Drinks spilt at a delivery robot's door run down inside the front. Catch up to 330 ml on the deck and lead it into two hoses, before it reaches the electrics below. Datum: deck top and body axis, y negative toward the door, mm.

- Room: inside radius 228, in front of y = −125; at x ±100 to ±120 back to −108. The open door and its steel carrier stop at height 12.
- Hoses: 14 bore, pushed up against the underside of the 6 mm deck, in line with 15.6 holes at (±72, −183).
- M6 screw heads, 10.5 wide and 3.3 high: (±130, −142).
- Keep clear: camera bracket, x −32 to 30, y −172 to −142; its cable's clip, x 42 to 62, y −161 to −141, and the cable, 4 thick, along x = 52 from there back; a lamp ear, 14 wide, at x = 0, y beyond −210; a sensor, 8 wide, its underside 13 above the deck, at x = −30, back from y −128; the tray is lowered past it.
- M4 threads in the deck: (±110, −119).

3,000 a year.

The tray is a shallow ABS moulding, 2 mm thick and 10 mm high, which leaves 2 mm under the open door's carrier. It fills the segment in front of y = −126 out to a radius of 226.

Whatever stands on the deck is walled off: the rim steps round the bracket, the cable and the lamp ear, so water in the tray cannot reach their openings. It also steps round the sensor, which ends 3 mm above the rim, so that the tray can be lowered past it. The two screw heads need no opening. Domes, 12 mm wide and 4 mm high inside, cover them and keep the floor whole.

The spouts are moulded on, so there is no joint to leak. They are 14.4 mm wide at the tip and widen upward, which stretches the 14 mm hose tight. They are 22 mm long: 6 pass the deck and 16 sit in the hose.

Two tabs behind the rim take the screws outside the wet area. The floor is flat, so a thin film stays behind and has to dry.

CAD program (FreeCAD, mm):

```python
"""Drip tray. Stands on z = 0, with two spouts through the deck and a dome over each of the two M6 screw heads."""

import FreeCAD as App
import Part
from FreeCAD import Vector
from math import radians, tan

UP = Vector(0, 0, 1)
DRAFT = 1
CLEAR = {3: 3.4, 4: 4.5, 5: 5.5, 6: 6.6}
SIDES = (-1, 1)
POST_X = 130
POST_Y = 142
POSTS = [(s * x, y) for x, y in ((POST_X, -POST_Y), (108, 64), (POST_X, POST_Y)) for s in SIDES]
DRIP_R, DRIP_Y, DRIP_H, DRIP_T = 226, -126, 10, 2
DRIP_CABLE_X, END_SWITCH_X = 52, -30
DRIP_BAYS = [((16, -157), (100, 34)), ((DRIP_CABLE_X, -133), (8, 30)),  # middle, size: for the camera's stalk and its cable,
             ((0, -223), (18, 30)), ((END_SWITCH_X, DRIP_Y + 5), (14, 15))]  # the light ring's ear and the lower end sensor
DRIP_DOME, DRIP_SCREWS = (12, 4), [(s * 110, DRIP_Y + 7) for s in SIDES]
DRAINS = [(s * 72, -183) for s in SIDES]
SPOUT_D, SPOUT_WALL, SPOUT_L = 14.4, 1.4, 22


def peg(at, way, d, length, draft=0.0):
    """A cylinder from a point along a direction; with draft it widens on the way."""
    if draft:
        return Part.makeCone(d / 2, d / 2 + length * tan(radians(draft)), length, Vector(*at), way)
    return Part.makeCylinder(d / 2, length, Vector(*at), way)


def rounded_rectangle(at, width, height, radius):
    """A closed wire around a middle point, parallel to the XY plane."""
    x, y = width / 2 - radius, height / 2 - radius
    corners = [(x, y, 0), (-x, y, 90), (-x, -y, 180), (x, -y, 270)]
    arcs = [Part.makeCircle(radius, Vector(*at) + Vector(cx, cy, 0), UP, angle, angle + 90)
            for cx, cy, angle in corners]
    edges = []
    for arc, following in zip(arcs, arcs[1:] + arcs[:1]):
        start = arc.valueAt(arc.LastParameter)
        end = following.valueAt(following.FirstParameter)
        edges += [arc, Part.makeLine(start, end)]
    return Part.Wire(edges)


def drip_body(inset=0.0, draft=DRAFT):
    """Covers the deck in front of the door's guides."""
    body = peg((0, 0, inset), UP, 2 * (DRIP_R - inset), DRIP_H, -draft)
    grow = DRIP_H * tan(radians(draft))
    for at, size in [((0, DRIP_Y + DRIP_R), (3 * DRIP_R, 2 * DRIP_R)), *DRIP_BAYS]:
        width, height, radius = size[0] + 2 * inset, size[1] + 2 * inset, 3 + inset
        bottom = rounded_rectangle((*at, inset), width, height, radius)
        top = rounded_rectangle((*at, inset + DRIP_H), width + 2 * grow, height + 2 * grow, radius + grow)
        body = body.cut(Part.makeLoft([bottom, top], True, True))
    return body


dome_d, dome_h = DRIP_DOME
tray = drip_body().cut(drip_body(DRIP_T, -DRAFT))
for at in DRIP_SCREWS:
    pad = Part.Face(rounded_rectangle((*at, 0), 16, 17, 1.5)).extrude(UP * DRIP_T)
    tray = tray.fuse(pad.cut(peg((*at, 0), UP, CLEAR[4], DRIP_T)))
for at in POSTS[:2]:
    tray = tray.fuse(peg((*at, 0), UP, dome_d + 2 * DRIP_T, dome_h + DRIP_T, -DRAFT))
    tray = tray.cut(peg((*at, 0), UP, dome_d, dome_h, -DRAFT))
for at in DRAINS:
    tray = tray.fuse(peg((*at, -SPOUT_L), UP, SPOUT_D, SPOUT_L, 0.6))
    tray = tray.cut(peg((*at, -SPOUT_L), UP, SPOUT_D - 2 * SPOUT_WALL, SPOUT_L + DRIP_T, 0.6))

result = tray.removeSplitter()
Part.show(result)
```
